A pipe crawler hangs on one line while a second line, hooked into this folding lever, lifts its tail to tip it into the pipe. Measure from the hinge pin's axis, rearward and up, with the lever folded.

- Hinge: a 4 × 60 mm pin, which turns in two ears whose inner faces are 30 mm apart.
- The hull's top is a slot 31 mm wide and 121 mm long, its floor 3.5 mm above the axis. Round the hinge, as far as 37 mm behind the axis, the floor drops to 4.5 mm below it.
- A well for the hook, 25 mm wide, 30 mm long and 7 mm deep from the slot's floor, is centred 71 mm behind the axis.
- The hull's front edge, 12 mm ahead of the axis and 8.5 mm above it, must stop the open lever at about 100°.
- Folded, nothing higher than 12 mm above the axis.
- Pull: 400 N along the open lever.
- Sewage, wet hands and gloves. 200 a year.

Sewage and bare handling call for stainless steel. 303 mills easily, and 200 a year doesn't pay for a forging die.

The lever is a flat bar, 29 mm wide and 6.5 mm thick, that rests on the slot's floor. Its top lies 10 mm above the pin; at that height it meets the hull's front edge at 101°, so it needs no separate stop. At the hinge it steps down to a knuckle of 4 mm radius, which clears the pocket floor by 0.5 mm. The pin is pressed into the knuckle's 3.98 mm bore and turns in the ears.

The eye is 19 × 22 mm and lies over the well, so a hook can pass under the folded bar. Two 5 mm strips remain beside it: 400/(2 × 5 × 6.5) = 6 MPa. The bar runs on 31 mm behind the eye, as a tail to lift by, with its corners cut by 5 mm.

The model, in build123d:

```python
"""Lifting lever, folded, in the crawler's coordinates: y runs rearward and z up, and the hinge pin's axis lies at y = 59, z = 120.5."""

from build123d import *

PRESS = 0.02
LEVER_HALF, LEVER_Y, LEVER_Z, LEVER_END, LEVER_REST_Z, LEVER_TOP, KNUCKLE_R = 14.5, 59, 120.5, 172, 124, 130.5, 4
EYE = (19, 22)
EYE_Y = 130
TAIL_CORNER = 5


class Slab(BasePartObject):
    """A block between two x, y and z, with round upright corners."""

    def __init__(self, x, y, z, radius=0, mode=Mode.ADD):
        x, y = (sorted((-v, v) if isinstance(v, (int, float)) else v) for v in (x, y))
        base = Face(Wire.make_polygon([(x[0], y[0], min(z)), (x[1], y[0], min(z)), (x[1], y[1], min(z)), (x[0], y[1], min(z))]))
        super().__init__(Solid.extrude(base.fillet_2d(radius, base.vertices()) if radius else base, (0, 0, abs(z[1] - z[0]))), mode=mode)


# A second line in this lever's eye lifts the tail, to tip the crawler into the pipe's mouth
with BuildPart() as lever:
    with BuildSketch(Plane.YZ) as side:
        Polygon((LEVER_Y, LEVER_Z - KNUCKLE_R), (LEVER_Y + 6, LEVER_Z - KNUCKLE_R), (LEVER_Y + 18, LEVER_REST_Z), (LEVER_END, LEVER_REST_Z),
                (LEVER_END, LEVER_TOP), (LEVER_Y + 6, LEVER_TOP), (LEVER_Y + 4, LEVER_TOP - 2), (LEVER_Y + 4, LEVER_Z + KNUCKLE_R), (LEVER_Y, LEVER_Z + KNUCKLE_R), align=None)
        fillet([v for v in side.vertices() if (round(v.X), round(v.Y, 1)) in ((LEVER_Y + 18, LEVER_REST_Z), (LEVER_Y + 4, LEVER_Z + KNUCKLE_R))], 3.3)
        with Locations((LEVER_Y, LEVER_Z)):
            Circle(KNUCKLE_R)
            Circle((4 - PRESS) / 2, mode=Mode.SUBTRACT)
    extrude(amount=LEVER_HALF, both=True)
    chamfer(lever.edges().filter_by(Axis.Z).group_by(Axis.Y)[-1], TAIL_CORNER)
    with Locations((0, EYE_Y)):
        Slab(EYE[0] / 2, EYE[1] / 2, (LEVER_REST_Z, LEVER_TOP), 5, Mode.SUBTRACT)

result = lever.part
```
